Parents change three AA cells from underneath a toy robot, and this part shuts the bay so that only a screwdriver opens it. Heights count from the bay's rim, which lies 7 mm above the ground, x from the middle and y rearward from the toy's upright axis: the bay's outer walls are 48.3 mm apart and run from y −29.9 to 30.9, two windows 6.4 mm wide at x ±14 lie in front of them with sills 1.7 mm below the rim and reach to y −32.7, and an M2.5 nut sits 3.5 mm above the rim at y 33.6 in a boss 8.2 mm across. The screw has a 1.8 mm neck and must stay with this part when undone; the cells' undersides lie 0.95 mm above the rim and must not drop when the toy is shaken. Yearly need: 100,000.

A shallow ABS tray, moulded with its parting at the inner face, suits a part that is gripped at one end and screwed at the other. Two tabs 5.8 mm wide reach 2.8 mm past the front edge into the windows. The front has no flange, so the door can be swung in.

A flange 6 mm high and 1.3 mm thick runs along both sides, the back and round the nut's boss. It stands about 0.25 mm off the walls and stiffens the 1.5 mm plate.

Two ribs 0.8 mm high end 0.15 mm under the cells and hold them up. The screw hole is 2.1 mm: the M2.5 thread is wound through it once, and then the screw hangs by its neck.

CAD program (build123d, mm):

```python
"""Battery door. A tray whose flange runs round the bay's sides, its back and the nut's boss. Its screw is wound once through the narrow hole, and then hangs there by its neck."""

import math
from build123d import *

WALL = 1.5
RIB = 1.3
RIB_DRAFT = 0.6
RIB_FILLET = 0.4
CELL_D = 14.3
CELL_Z = 15.1
BAY_X = 22.4
BAY_Y = 28.65
BAY_MID = 0.5
BAY_RIM = 7
DOOR_SCREW_Y = 33.6
DOOR_TAB_X = 14
DOOR_HOLE = 2.1
DOOR_PLAY = 0.5
DOOR_FLANGE_H = 6
NUT_BOSS = 8.2
Z = Vector(0, 0, 1)
CUT = Mode.SUBTRACT
FAR = 300


def slope(degrees):
    return math.tan(math.radians(degrees))


def polar(radius, degrees, about=(0, 0)):
    return about[0] + radius * math.cos(math.radians(degrees)), about[1] + radius * math.sin(math.radians(degrees))


def bearing(a, b):
    return math.degrees(math.atan2(b[1] - a[1], b[0] - a[0]))


def square(u0, u1, v0, v1):
    (u0, u1), (v0, v1) = sorted((u0, u1)), sorted((v0, v1))
    return [(u0, v0), (u1, v0), (u1, v1), (u0, v1)]


def rounded(u0, u1, v0, v1, radius):
    return [(*corner, radius) for corner in square(u0 + radius, u1 - radius, v0 + radius, v1 - radius)]


def post(d, root, way, length, draft=0.0):
    """A round boss or core pin, d across at its tip and wider towards its root by the draft."""
    plane = Plane(root, z_dir=way)
    return Solid.make_cone(d / 2 + length * slope(draft), d / 2, length, plane) if draft else Solid.make_cylinder(d / 2, length, plane)


def inset(points, by):
    """An anticlockwise polygon with every side moved inward."""
    out = []
    for a, b, c in zip(points[-1:] + points[:-1], points, points[1:] + points[:1]):
        p, q = (Z.cross(Vector(*v) - Vector(*u)).normalized() for u, v in ((a, b), (b, c)))
        out.append(tuple(Vector(*b) + (p + q) * by / (1 + p.dot(q)))[:2])
    return out


def prism(points, plane, start, end, draft=0.0):
    """A polygon extruded along the plane's normal; by the draft it narrows from start to end."""
    ring = lambda corners, h: Wire.make_polygon([plane.from_local_coords((*p, h)) for p in corners])
    if not draft:
        return Solid.extrude(Face(ring(points, start)), plane.z_dir * (end - start))
    return Solid.make_loft([ring(points, start), ring(inset(points, abs(end - start) * slope(draft)), end)], ruled=True)


def belt_ways(circles):
    """The outward direction of each straight run of a belt laid anticlockwise round circles (u, v, radius)."""
    return [bearing(a, b) - math.degrees(math.acos((a[2] - b[2]) / math.dist(a[:2], b[:2]))) for a, b in zip(circles, circles[1:] + circles[:1])]


def belt(circles, plane, height=0.0, grow=0.0):
    ways, edges = belt_ways(circles), []
    at = lambda c, angle: plane.from_local_coords((*polar(c[2] + grow, angle, c), height))
    for k, c in enumerate(circles):
        edges.append(Edge.make_three_point_arc(at(c, ways[k - 1]), at(c, ways[k - 1] + (ways[k] - ways[k - 1]) % 360 / 2), at(c, ways[k])))
        edges.append(Edge.make_line(at(c, ways[k]), at(circles[(k + 1) % len(circles)], ways[k])))
    return Wire(edges)


def pad(circles, plane, start, end, grow=0.0, draft=0.0, edge=0.0):
    """A belt's outline extruded along the plane's normal; by the draft it narrows from start to end, where its edge is rounded."""
    face, way = Face(belt(circles, plane, start, grow)), plane.z_dir * (end - start)
    face = face if face.normal_at().dot(way) > 0 else -face
    solid = Solid.extrude_taper(face, way, draft) if draft else Solid.extrude(face, way)
    return solid.fillet(edge, solid.faces().sort_by(Axis((0, 0, 0), way))[-1].edges()) if edge else solid


DOOR_X, DOOR_FRONT = BAY_X + WALL + DOOR_PLAY + RIB, BAY_MID - BAY_Y - WALL

back, bulge = BAY_MID + BAY_Y + WALL + DOOR_PLAY + RIB, NUT_BOSS / 2 + 0.25 + RIB
plan = lambda less, front: [rounded(less - DOOR_X, DOOR_X - less, front, back - less, 1.8 - less), [(0, back - 6, bulge - less), (0, DOOR_SCREW_Y, bulge - less)]]
with BuildPart() as door:
    add([pad(outline, Plane.XY, 0, DOOR_FLANGE_H, draft=RIB_DRAFT) for outline in plan(0, DOOR_FRONT)])
    add([pad(outline, Plane.XY, DOOR_FLANGE_H, 0, 0.06, RIB_DRAFT, RIB_FILLET) for outline in plan(RIB, DOOR_FRONT - 2)], mode=CUT)
    add(prism([(DOOR_FRONT - 1, 0), (DOOR_FRONT + WALL, 0), (DOOR_FRONT + WALL + 1, DOOR_FLANGE_H), (DOOR_FRONT - 1, DOOR_FLANGE_H)], Plane.YZ, -FAR, FAR), mode=CUT)
    add([pad(outline, Plane.XY, 0, -WALL) for outline in plan(0, DOOR_FRONT)])
    with BuildSketch(Plane.XY.offset(-WALL)):  # tabs
        with Locations([(s * DOOR_TAB_X, DOOR_FRONT - 0.6) for s in (-1, 1)]):
            RectangleRounded(5.8, 4.4, 1)
    extrude(amount=WALL)
    add(post(DOOR_HOLE, (0, DOOR_SCREW_Y, 0), -Z, WALL), mode=CUT)
    with Locations([(0, BAY_MID + y, 0) for y in (-15, 15)]):  # ribs that hold the cells up
        Box(2 * BAY_X - 2, RIB, CELL_Z - CELL_D / 2 - BAY_RIM - 0.15, align=(Align.CENTER, Align.CENTER, Align.MIN))

result = door.part
```
